A floor-standing laboratory stirrer has a steel tube as its column. This part closes the column's top and carries the post on which the controller stands. Heights are from the column's top end.

- Column: 50 mm outside, bored to 46.5 mm for the top 27 mm, which leaves a 1.75 mm wall.
- Post: 16 mm round bar on the column's axis, with its lower end at -13 mm. It must not turn or lift out, and its weight must not hang on friction.
- The controller's mount starts at +131 mm.
- Drive head: slides on the column with a 50.4 mm bore and goes on before this part. It must not come off over the top.
- Load: a sideways push of 73 N at the controller's top, at +407 mm, from any side.
- The stand is wiped with 70% ethanol.
- 300 a year, without special tooling.

Column and post are round and share one axis, so the cap is turned from 6061-T6 bar, which needs no pattern or die.

The spigot is 46.42 mm across, 0.08 mm under the column's bore, and is bonded in. A press fit would stretch the 1.75 mm wall. At 25 mm long it ends 2 mm short of the bore's floor, so the flange lands on the tube. That flange, 54 mm across, overlaps the head's bore by 1.8 mm all round and stops it.

The post goes in 40 mm, 13 mm of it inside the spigot, so the boss rises only 27 mm. With 0.1 mm of play the controller's top can lean 0.1/40 x 380 = 1 mm. The push gives 73 x 400 = 29 N m about the bore's middle, or about 1.1 kN on each half of the bore. Over 16 x 20 mm that is 3.4 N/mm² on average and twice that at the bore's ends, little for this alloy.

The post stands on the rim of a 12 mm hole, which takes the weight. One M6 set screw stops it turning or lifting.

The cap is anodised, with the spigot left bare for the bond.

The model, in CadQuery:

```python
"""Column cap."""

import cadquery as cq

SLIDE = 0.1  # a clamp's bore over the bright bar that it takes
COLUMN_D = 50
COLUMN_WALL = 2
ROD_D = 16
CAP_D, CAP_T, CAP_BOSS, CAP_H, CAP_SPIGOT, CAP_BORE = 54, 5, 34, 27, 25, 40  # spigot and bore
COLUMN_SEAT, CAP_PLAY = COLUMN_D - 2 * COLUMN_WALL + 0.5, 0.08
POST_SEAT = 12

CAP_TIP = (10, 16, ROD_D / 2)  # angle, z, radius


def tap(tip, d, wall):
    """Threads through a wall, from the bore outward."""
    angle, z, r = tip
    return (
        cq.Workplane("YZ", origin=(r - 2, 0, z))
        .circle(d / 2)
        .extrude(wall + 4)
        .rotate((0, 0, 0), (0, 0, 1), angle)
    )


def turned(*points):
    """A solid about z through (radius, z) corners."""
    return cq.Workplane("XZ").polyline(points).close().revolve(360, (0, 0, 0), (0, 1, 0))


def spigot(d, length):
    """The corners of a fitted end with its lead-in, up to a shoulder at z = 0."""
    return [(d / 2 - 0.5, -length), (d / 2, 1 - length), (d / 2, 0)]


CAP = [
    *spigot(COLUMN_SEAT - CAP_PLAY, CAP_SPIGOT),
    (CAP_D / 2, 0),
    (CAP_D / 2, CAP_T - 1),
    (CAP_D / 2 - 1, CAP_T),
    (CAP_BOSS / 2, CAP_T),
    (CAP_BOSS / 2, CAP_H - 1),
    (CAP_BOSS / 2 - 1, CAP_H),
]

cap = (
    turned((0, -CAP_SPIGOT), *CAP, (0, CAP_H))
    .faces(">Z")
    .workplane(origin=(0, 0, CAP_H))
    .cboreHole(POST_SEAT, ROD_D + SLIDE, CAP_BORE)
    .cut(tap(CAP_TIP, 6, 9))
)

result = cap
```
